Our drone's motors run hot at full load, and the turning bell on top should pull air through the winding. Design a cover for it that does the pumping. Datum: the bell's flat top face, on the rotor axis. The bell is 176 mm across and has eight windows between about 41 and 68 mm radius, where the warm air comes up. Four M3 threads, 3.5 mm deep, lie at 72 mm radius, 90° apart. The rotor hub's 64 mm flange passes through the middle, starting 6.5 mm above the datum. Speed is 1,520 rpm in hover and 2,000 at most. Half the motors turn clockwise and half the other way, and we want one part for all. Sun, pesticide and washing apply. 80,000 a year.

One part for both directions means straight radial vanes: they pump the same either way. There are 32, each 1.8 mm thick, between 77.5 and 96.5 mm radius. At hover their tips move at 15 m/s and fling air out at the rim, which draws more up through the windows.

The cover is a 2 mm disc, 196 mm across, held 8.5 mm above the bell so that air can cross from windows to vanes. It falls to 4 mm at the edge. The 68 mm hole clears the hub flange by 2 mm all round.

Moulded PA6-GF30 suits 80,000 thin-vaned parts and adds little turning mass. It must be a UV-stabilised grade, because plain PA6 turns brittle at the surface in the sun. At 2,000 rpm the rim's hoop stress is 1,360 kg/m³ × (20.5 m/s)² = 0.6 MPa, so strength isn't the issue. The four M3 screws sit in deep bosses on a 2.5 mm seat. Vanes and screws are evenly spaced, which keeps the disc balanced.

The part in CadQuery (millimetres):

```python
"""Motor cover. A shallow cone whose vanes draw air through the winding."""

import cadquery as cq

COVER_D = 196
COVER_SCREW_R, COVER_SCREWS, VANES = 72, 4, 32


def spun(profile):
    """Revolves a profile of (radius, height) about the plane's normal."""
    return cq.Workplane("XZ").polyline(profile).close().revolve(360, (0, 0, 0), (0, 1, 0))


def cover_spots(height):
    return cq.Workplane("XY", origin=(0, 0, height)).polarArray(COVER_SCREW_R, 45, 360, COVER_SCREWS)


r = COVER_D / 2
cover = spun([(34, 8.5), (78, 8.5), (r, 4), (r - 0.1, 6), (78, 10.5), (34.1, 10.5)])

vanes = (
    cq.Workplane("XY", origin=(0, 0, 9))
    .polarArray(r - 11, 180 / VANES, 360, VANES)
    .rect(19, 1.8)
    .extrude(-9, taper=1)
    .intersect(spun([(60, 9.5), (78, 9.5), (r, 5), (r, -1), (60, -1)]))
)

result = (
    cover.union(vanes)
    .union(cover_spots(9).circle(10.6 / 2).extrude(-9, taper=1))
    .cut(cover_spots(11).circle(6.8 / 2).extrude(-8.5, taper=1))
    .cut(cover_spots(0).circle(3.4 / 2).extrude(3))
)
```
